This is the lowest member of a rack-lifting robot's frame, 25 mm above the floor. Sizes are in mm from the robot's centre, x forward, y left.

- Outline: nose x=448, tail x=−466, sides y=±334. Outside y=±75 the ends sweep back 9° and 4°; corners are rounded 65 and 45.
- Drive wheels: 190 across, axle at x=0, inner faces y=±295.
- Castors sweep 133 circles at (347,±235) and (−370,±170).
- Two 90-square drive units enter from below at x=0, within y=±175. A camera looks down there.
- Lift posts: a pair of legs under each jack, welded on at x=±105 to ±175, y=±48 to ±58 and ±232 to ±242. Each pair carries up to 3.7 kN.
- M6 buffers: (−261,±262).
- M5 fixings: (±78,±20), (407,−90), (407,34), (407,124), (−382,±18).
- M4 fixings: (163,305), (247,305).
- A cable rises past the right edge, x=−285 to −245.
- Hands and cables touch the edges.
- 300 a year.

One flat plate can close the frame from below and give the plates that stand on it a common floor. I cut it by laser from 5 mm S235, which welds well and takes the M4 to M6 threads directly.

The wheel notches are 220 mm long, so a 190 mm wheel has 15 mm at each end. They stop at y=±288, 7 mm from the wheel. The castor holes are 142 mm across, which leaves 4.5 mm round the swept circle.

The middle window is 98 × 350 mm. A 90 mm drive unit passes with 4 mm on each side, and the camera looks through the same opening. Four more windows, with 15 mm corners, lie ahead of and behind the lift posts, clear of the castor holes. The right edge has a notch for the cable.

A laser leaves sharp edges, so the outline and all windows are broken by 0.3 mm on both faces.

The model, in CadQuery:

```python
"""Base plate. Hands and leads meet its outline and windows, so these are broken on both faces."""

import math
import cadquery as cq

HALF_W, NOSE_X, TAIL_X = 334, 448, 460  # at the belt line
SWEEP_X, SWEEP_Y = 250, 75  # each end sweeps back round this upright
NOSE = dict(reach=NOSE_X, cheek=9, corner=65)
TAIL = dict(reach=TAIL_X, cheek=4, corner=45)
ARCH_R = 108
FRONT_BUMPER, REAR_BUMPER = NOSE, {**TAIL, "reach": TAIL_X + 6}  # the line that each follows
BASE_T, BASE_BREAK = 5, 0.3
RAIL_Y = 274
RAIL_T = 8
RAIL_OUT = RAIL_Y + RAIL_T
LEAD_NOTCH = (-285, -245), HALF_W - 24  # the rear contact edge's lead comes up here
FRONT_CASTOR, REAR_CASTOR, CASTOR_ROOM = (347, 235), (-370, 170), 142
HINGE_X = -176
BUSH_FLANGE = 1.5
ARM_T = 20
END_PLAY = 0.25
ARM_OUT = RAIL_Y - END_PLAY - BUSH_FLANGE
ARM_Y = ARM_OUT - ARM_T / 2
DROOP_X = HINGE_X - 85
BEAM_X = 330
BRIDGE_SCREWS = [(x, y) for x in (-78, 78) for y in (-20, 20)]
RESISTOR_AT, RESISTOR = (205, 305), (70, 32, 24)
FRONT_FOOT_SCREWS = ((407, -90), (407, 34), (407, 124))
PORT_X = -400
TAIL_FOOT_SCREWS = ((-18, -18), (-18, 18))


def tan(angle):
    return math.tan(math.radians(angle))


def shifted(points, centre):
    return [(centre[0] + x, centre[1] + y) for x, y in points]


def both_sides(*points):
    return [(x, side * y) for x, y in points for side in (1, -1)]


def ears(size, centre=(0, 0)):
    return shifted([(side * (size[0] / 2 + 7), 0) for side in (-1, 1)], centre)


def outline(points):
    """A sketch from corners (u, v) or (u, v, radius)."""
    plain = [p[:2] for p in points]
    sketch = cq.Sketch().polygon(plain + plain[:1])
    for u, v, radius in (p for p in points if len(p) > 2):
        sketch.reset().vertices(cq.selectors.NearestToPointSelector((u, v, 0))).fillet(radius)
    return sketch.reset()


def block(xs, ys, radius):
    """A plate-thick block with rounded corners."""
    (x0, x1), (y0, y1) = sorted(xs), sorted(ys)
    return (
        cq.Workplane("XY", origin=(x0, y0, 0))
        .box(x1 - x0, y1 - y0, BASE_T, centered=False)
        .edges("|Z")
        .fillet(radius)
    )


def about(size, middle=0):
    return middle - size / 2, middle + size / 2


def end_plan(end, start):
    """Corners of the belt line round one end, from x = start."""
    radius = end["reach"] - SWEEP_X
    kink = SWEEP_Y + radius * tan(end["cheek"] / 2)
    half = [
        (end["reach"], kink, radius),
        (end["reach"] - (HALF_W - kink) * tan(end["cheek"]), HALF_W, end["corner"]),
        (start, HALF_W),
    ]
    return [(x, -y, *r) for x, y, *r in half[::-1]] + half


TAIL_FEET = [(PORT_X - x, -y) for x, y in TAIL_FOOT_SCREWS]


def base_plate_blank():
    notch = [(ARCH_R + 2, RAIL_OUT + 6, 5), (-ARCH_R - 2, RAIL_OUT + 6, 5)]
    front, rear = (end_plan(end, ARCH_R + 2) + notch for end in (FRONT_BUMPER, REAR_BUMPER))
    plan = outline(front + [(-x, -y, *r) for x, y, *r in rear])
    plate = cq.Workplane("XY").placeSketch(plan).extrude(BASE_T)
    plate = plate.cut(block(about(98), about(350), 8))  # the floor camera's view, and the way in for wheel motors and reducers
    plate = (
        plate.faces(">Z")
        .workplane(origin=(0, 0, 0))
        .pushPoints(both_sides(FRONT_CASTOR, REAR_CASTOR))
        .hole(CASTOR_ROOM)
    )
    for xs, ys in (
        (about(32, BEAM_X), about(210)),
        ((202, 270), about(340)),
        ((-285, -195), about(330)),
        ((-355, -305), about(160)),
    ):
        plate = plate.cut(block(xs, ys, 15))
    return plate.cut(block(LEAD_NOTCH[0], (-LEAD_NOTCH[1], -HALF_W - 20), 8))


result = (
    base_plate_blank()
    .faces("|Z")
    .edges()
    .chamfer(BASE_BREAK)
    .faces(">Z")
    .workplane(origin=(0, 0, 0))
    .pushPoints(both_sides((DROOP_X, ARM_Y)))
    .hole(6)
    .pushPoints(BRIDGE_SCREWS + list(FRONT_FOOT_SCREWS) + TAIL_FEET)
    .hole(5)
    .pushPoints(ears(RESISTOR, RESISTOR_AT))
    .hole(4)
)
```
